Design the stiff carrier for a rubber seal in the 2.4 mm gap between two metal valve-base slices, each 142 × 65 mm. With x from the port end and z from the feet, it leaves open: supply x 34-56, z 20-52; exhausts x 17-66, z 3-56 and x 63-107, z 6-52; pilots x 9-37, z 46-62 and x 63-93, z 52-62; and, within the wiring's outline x 73-139, z 6-62, the way of a connector 52.4 × 5.8 mm, centred at (105.5, 46.5), and of a post 4.4 mm thick at (124.3, 11). The outlines interlock along shared walls 3 mm thick, on which rubber beads 1.4 mm wide run. It must close two output grooves, x 34-46, z 37-62 and x 34-63, z 13-62, against 10 bar; the larger takes 540 N, on ledges 0.6 mm wide. An exhaust may also hold 10 bar. Collars 5 mm thick stand at (9.5, 32.5), (133.5, 32.5) and (124, 58.5). A screw boss 4.7 mm wide at x 50 reaches from the top down to z 56 and stands 1.1 mm into the gap. Oily air, -5 to +50 °C; 30,000 a year.

The plate needs many openings, stiff covers and a hold for rubber, so it is injection moulded in PA6-GF30 and parted in its middle plane. It is 1.8 mm thick. The groove covers and 20 small buttons are 2.3 mm thick, so in the 2.4 mm gap the plate can shift only 0.05 mm either way and both beads stay squeezed.

The larger cover bears on about 135 mm of ledge: 540 / (135 × 0.6) = 7 MPa, which the material carries easily.

Pressure in an exhaust pushes the narrow strips round it sideways. Eight lugs, 3 mm thick, reach into the exhaust openings and stand 0.15 mm off their walls to stop that. The bead's channels leave a 0.85 mm web, with holes through which the rubber joins. Holes 5.5 mm wide clear the collars, and the rubber does the gripping.

CAD program (CadQuery, mm):

```python
"""Seal plate, lying flat: y here is the height z above the feet, and z = 0 is the plate's middle plane."""

from math import cos, radians, sin, tan
import cadquery as cq

HEIGHT = 65
MID_Z = HEIGHT / 2
WALL = 3
BELLY = 1.5
RAIL_Z = 4
RAIL_X = 68.7
VALVE_X = 50
SCREW_BOSS = (4.7, 18)
PINS = [(9.5, MID_Z), (133.5, MID_Z), (124, 58.5)]
COLLAR_D = 5
BEND_R = 2.5
X_PORT, X_FRONT, X_NECK, X_BOWL, X_MID, X_STEP, X_TUNNEL, X_PILOT, X_SUMP, X_REAR = 17, 34.2, 37.3, 56, 63, 66.3, 73, 92.5, 106.7, 138.7
Z_LOW, Z_RAIL, Z_SWEEP, Z_BOWL, Z_SUMP, Z_ARCH, Z_ROOF, Z_PILOT, Z_TOP = 3.1, 5.7, 13, 20, 23.3, 46.3, 52, 58.3, 62.3
X_TAB = (46.3, 53.7)
NOSE = [(8.8, Z_ARCH), (8.8, 51.7), (12.7, 55.2), (12.7, Z_TOP, 3.5)]
ARCH = [(X_PORT, Z_ARCH), (21.5, 53.5, 9), (X_NECK, 55.5)]
JOG = [(X_NECK, 47.5), (X_FRONT, 45.5)]
SHOULDER = [(X_TAB[0], Z_ROOF), (44.5, 50), (44.5, 42.5), (38.5, 36.5), (X_FRONT, 36.5)]
BOWL = [(X_FRONT, 26), (38.3, 26), (44.3, Z_BOWL, 5), (X_BOWL, Z_BOWL, 6), (X_BOWL, 50), (X_TAB[1], Z_ROOF)]
SWEEP = [(X_MID, 20, 9), (56, Z_SWEEP, 9), (X_FRONT, Z_SWEEP)]
SPUR = (X_STEP, 14.5)
SUMP = [(X_TUNNEL, Z_ROOF), (X_TUNNEL, 28.5, 4), (78, Z_SUMP, 4), (X_SUMP, Z_SUMP), (X_SUMP, Z_RAIL)]
RAMP = [(81, Z_PILOT), (83.5, Z_TOP)]
PILOT_END = [(X_PILOT, Z_TOP), (X_PILOT, Z_ROOF)]
TAIL = [(128.6, Z_TOP), (128.6, 52.6, 6), (X_REAR, 52.6), (X_REAR, 13), (129.3, 13, 4.7), (129.3, Z_RAIL)]
SUPPLY_1 = [*SHOULDER, *BOWL]
OUTPUT_2 = [(X_NECK, Z_TOP), (X_TAB[0], Z_TOP), *SHOULDER, *JOG[::-1]]
EXHAUST_3 = [(X_PORT, Z_LOW), *ARCH, *JOG, *SWEEP[:0:-1], (62, 19), SPUR, (X_STEP, Z_LOW)]
OUTPUT_4 = [*SWEEP, *BOWL, (X_TAB[1], Z_TOP), (X_MID, Z_TOP)]
EXHAUST_5 = [(X_MID, Z_ROOF), *SUMP, (X_STEP, Z_RAIL), SPUR, (X_MID, 18)]
PILOT_12 = [*NOSE, (X_NECK, Z_TOP), *ARCH[::-1]]
PILOT_14 = [(X_MID, Z_ROOF), (X_MID, Z_PILOT), *RAMP, *PILOT_END]
WIRING = [*TAIL, *SUMP[::-1], *PILOT_END[::-1]]
GALLERIES = [SUPPLY_1, EXHAUST_3, EXHAUST_5]
CELLS = [*GALLERIES, OUTPUT_2, OUTPUT_4, PILOT_12, PILOT_14, WIRING]
RIM = [*NOSE, (X_TAB[0], Z_TOP), (X_TAB[0], Z_ROOF, 1.5), (X_TAB[1], Z_ROOF, 1.5), (X_TAB[1], Z_TOP), (X_MID, Z_TOP), (X_MID, Z_PILOT, 1.2),
       *RAMP, *TAIL, (X_STEP, Z_RAIL, 1), (X_STEP, Z_LOW, 1.5), (X_PORT, Z_LOW), (X_PORT, Z_ARCH, 1.5)]
COVER_INSET = 1
PLATE_T, BUTTON_H, PLATE_PLAY = 1.8, 0.25, 0.25
BEAD_W, BEAD_H, BEAD_R, BEAD_WEB, BEAD_KEY_D, LIP = 1.4, 1, 0.5, 0.85, 1.1, 0.9
GRIP_D, GRIP_BORE = 6.6, 4.6  # rubber rings behind the plate grip the pin collars
EDGE = BEAD_W / 2 + LIP
PLATE_TOP, NOTCH_Z = 63.8, 57.4
PLATE = [(1.6, 13), (12.7, 13, 6.5), (12.7, BELLY, 1.5), (RAIL_X, BELLY), (RAIL_X + 0.5, RAIL_Z), (130.9, RAIL_Z), (130.9, 11.4, 5),
         (X_REAR + EDGE, 11.4, 3), (X_REAR + EDGE, 54.2, 3.5), (130.2, 54.2, 5), (130.2, PLATE_TOP, 4), (80.5, PLATE_TOP), (78, Z_PILOT + EDGE, 2),
         (X_MID + EDGE, Z_PILOT + EDGE), (X_MID + EDGE, PLATE_TOP), (X_TAB[1] - EDGE, PLATE_TOP), (X_TAB[1] - EDGE, NOTCH_Z), (X_TAB[0] + EDGE, NOTCH_Z),
         (X_TAB[0] + EDGE, PLATE_TOP), (11.1, PLATE_TOP, 4.5), (11.1, 56, 2.5), (7, 53, 1.5), (7, 51.5), (1.6, 51.5)]
PILOT_WINDOW = [*NOSE, (35, Z_TOP), (35, 55.3), *ARCH[1::-1]]
WIRING_WINDOW = [(78.8, 25.7), (109, 25.7, 4), (109, 8), (127.7, 8), (127.7, 43.2), (132.2, 43.2), (132.2, 49.9), (78.8, 49.9)]
BUTTON_D, EAR_D, BUTTON_OFFSET = 2.8, 5.8, 2.3
LUG_KEYS = [(X_FRONT, 21, 180), (26, Z_LOW, 90), (46.5, Z_LOW, 90), (X_MID, 22, 0), (72, Z_RAIL, 90), (92.5, Z_RAIL, 90), (81, Z_SUMP, -90)]
KEYS = [*LUG_KEYS, (X_PORT, 42, 180), (X_PORT, 19.5, 180), (X_FRONT, 43.5, 180), (41.5, 39.5, -45), (54.6, 21.9, 135), (X_BOWL, 43.5, 180), (39.8, 24.5, 45),
        (41.8, Z_TOP, -90), (VALVE_X, Z_ROOF, 90), (58.4, Z_TOP, -90), (X_MID, 42.5, 0), (102.5, Z_SUMP, -90), (X_TUNNEL, 40.5, 0)]  # x, z, way to its button
PLAIN_KEYS = [*[(x, Z_TOP) for x in (18, 30, 87, 107, 119)], *[(X_REAR, z) for z in (18, 28, 40)], (NOSE[0][0], 49.5), (28, 54.3), (X_PORT, 29),
              (47, Z_SWEEP), (60, Z_LOW), (72, Z_PILOT), (82, Z_ROOF), (TAIL[0][0], 59), (122, Z_RAIL)]  # keys without a button
BUTTONS = [(x + BUTTON_OFFSET * cos(radians(a)), z + BUTTON_OFFSET * sin(radians(a))) for x, z, a in KEYS]
LUG_D, LUG_H, LUG_PLAY = 3, 1.8, 0.15  # they hook inside the exhaust galleries, so that pressure can't push the plate's strips out
LUG_OFFSET = WALL / 2 + LUG_PLAY + LUG_D / 2
LUGS = [(x + LUG_OFFSET * cos(radians(a)), z + LUG_OFFSET * sin(radians(a))) for x, z, a in LUG_KEYS] + [(X_SUMP - LUG_OFFSET, Z_SUMP - LUG_OFFSET)]
FEED_TABS, FEED_TAB_D = [(15.4, 12.7), (63.2, 15.5), (94, 60.7), (108.2, 7.2), (137.1, 49.5)], 2.6
COVER_TOP, PIN_PAD_D, PLATE_HOLE_Z, PLATE_HOLE_D = 57.3, 9, 24, 4
PLATE_RIBS, PLATE_RIB, CROSS_RIB = [(76.3, 46.7), (76.3, 29), (135.7, 46.7)], (3.5, 1), (3, 1)
DIMPLES, DIMPLE_D = [(42.3, 53.3), (59, 53.3)], 1.4
SPOTS, SPOT_D, PANEL_INSET, PANEL_TOP, PANEL_DEPTH = [(5.7, MID_Z - 14), (5.7, MID_Z + 14)], 2.4, 1.9, 49, 0.15


def below(y):
    """The room under a line across the plate."""
    return cq.Workplane().box(150, y, 10, centered=(False, False, True))


def outline(corners, inset=0, radius=BEND_R, level=0):
    """A polygon with round corners, set in from its lines."""
    points = [cq.Vector(c[0], c[1], 0) for c in corners]
    sketch = cq.Workplane(origin=(0, 0, level))
    for i, (corner, p) in enumerate(zip(corners, points)):
        r = (*corner, radius)[2]
        back = (points[i - 1] - p).normalized()
        ahead = (points[(i + 1) % len(points)] - p).normalized()
        half = back.getAngle(ahead) / 2
        start = p + back * (r / tan(half))
        middle = p + (back + ahead).normalized() * (r / sin(half) - r)
        end = p + ahead * (r / tan(half))
        sketch = sketch.lineTo(start.x, start.y) if i else sketch.moveTo(start.x, start.y)
        sketch = sketch.threePointArc((middle.x, middle.y), (end.x, end.y))
    sketch = sketch.close()
    return sketch.offset2D(-inset) if inset else sketch


def discs(points, diameter, level, height):
    return cq.Workplane(origin=(0, 0, level)).pushPoints(points).circle(diameter / 2).extrude(height)


def make_seal_bead():
    """One network on each face of the plate, joined through its key holes."""
    network = outline(RIM, -BEAD_W / 2, level=BEAD_WEB / 2).extrude(BEAD_H)
    for cell in CELLS:
        network = network.cut(outline(cell, BEAD_W / 2, level=BEAD_WEB / 2).extrude(BEAD_H))
    # grip rings, each fed from the nearest bead
    grips = discs(PINS, GRIP_D, -PLATE_T / 2, PLATE_T / 2)
    for (x, z), bead_x in zip(PINS, (X_PORT, X_REAR)):
        grips = grips.union(
            cq.Workplane(origin=(x, z, -PLATE_T / 2))
            .box(bead_x - BEAD_R - x, BEAD_W, PLATE_T / 2, centered=(False, True, False))
        )
    grips = grips.cut(discs(PINS, GRIP_BORE, -PLATE_T / 2, PLATE_T / 2))
    return (
        network
        .union(network.translate((0, 0, -BEAD_WEB - BEAD_H)))
        .union(discs([key[:2] for key in KEYS + PLAIN_KEYS], BEAD_KEY_D, -BEAD_WEB / 2, BEAD_WEB))
        .union(discs(FEED_TABS, FEED_TAB_D, -PLATE_T / 2, PLATE_T))
        .union(grips)
    )


BACK, FACE = -PLATE_T / 2, PLATE_T / 2

plate = outline(PLATE, radius=0.5, level=BACK).extrude(PLATE_T)
for cell in (*GALLERIES, PILOT_WINDOW, PILOT_14):
    plate = plate.cut(outline(cell, EDGE, level=BACK).extrude(PLATE_T))
plate = (
    plate
    .cut(outline(WIRING_WINDOW, radius=0.5, level=BACK).extrude(PLATE_T))
    .union(discs(BUTTONS, EAR_D, BACK, PLATE_T))
    .union(discs(FEED_TABS, FEED_TAB_D + 2 * LIP, BACK, PLATE_T))
    # they limit the squeeze
    .union(discs(BUTTONS, BUTTON_D, BACK - BUTTON_H, PLATE_T + 2 * BUTTON_H))
    .union(discs(LUGS, LUG_D, BACK, -LUG_H).faces("<Z").edges().chamfer(0.5))
)

# covers of the output grooves; their rims bear on the ledge of either slice
for cell in (OUTPUT_2, OUTPUT_4):
    cover = outline(cell, COVER_INSET, level=BACK - BUTTON_H).extrude(PLATE_T + 2 * BUTTON_H)
    plate = plate.union(cover.intersect(below(COVER_TOP)))

# pads round the pins, ribs
for (x, z), bead_x in zip(PINS, (X_PORT, X_REAR)):
    r, end = PIN_PAD_D / 2, bead_x - BEAD_W
    pad = [(x - r, z - r, r - 0.1), (end, z - r), (end, z + r), (x - r, z + r, r - 0.1)]
    plate = plate.union(outline(pad, radius=0.5, level=FACE).extrude(BUTTON_H))
plate = (
    plate
    .union(cq.Workplane(origin=(0, 0, FACE)).pushPoints(PLATE_RIBS).slot2D(*PLATE_RIB).extrude(BUTTON_H))
    .union(cq.Workplane(origin=(0, 0, FACE)).pushPoints(PLATE_RIBS[:1]).slot2D(*CROSS_RIB, angle=90).extrude(BUTTON_H))
    .cut(discs(DIMPLES, DIMPLE_D, FACE, BUTTON_H))
)

# sunk panel of the long cover
panel = outline(OUTPUT_4, PANEL_INSET, level=FACE + BUTTON_H).extrude(-PANEL_DEPTH)
plate = plate.cut(panel.intersect(below(PANEL_TOP)))
# ejector spots
plate = plate.cut(discs(SPOTS, SPOT_D, FACE, -PANEL_DEPTH))

# room for the screw boss
boss_room = (
    cq.Workplane(origin=(VALVE_X, HEIGHT, -PLATE_T))
    .box(SCREW_BOSS[0] + 2 * PLATE_PLAY, SCREW_BOSS[1] + 2 * PLATE_PLAY, PLATE_T, centered=(True, True, False))
    .edges("|Z")
    .fillet(1.5 + PLATE_PLAY)
)
plate = (
    plate
    .cut(boss_room)
    .cut(discs(PINS, COLLAR_D + 2 * PLATE_PLAY, -5, 10))
    .cut(discs([(x + 0.5, PLATE_HOLE_Z) for x, _ in PINS[:2]], PLATE_HOLE_D, -5, 10))
    .cut(make_seal_bead())
)

result = plate
```
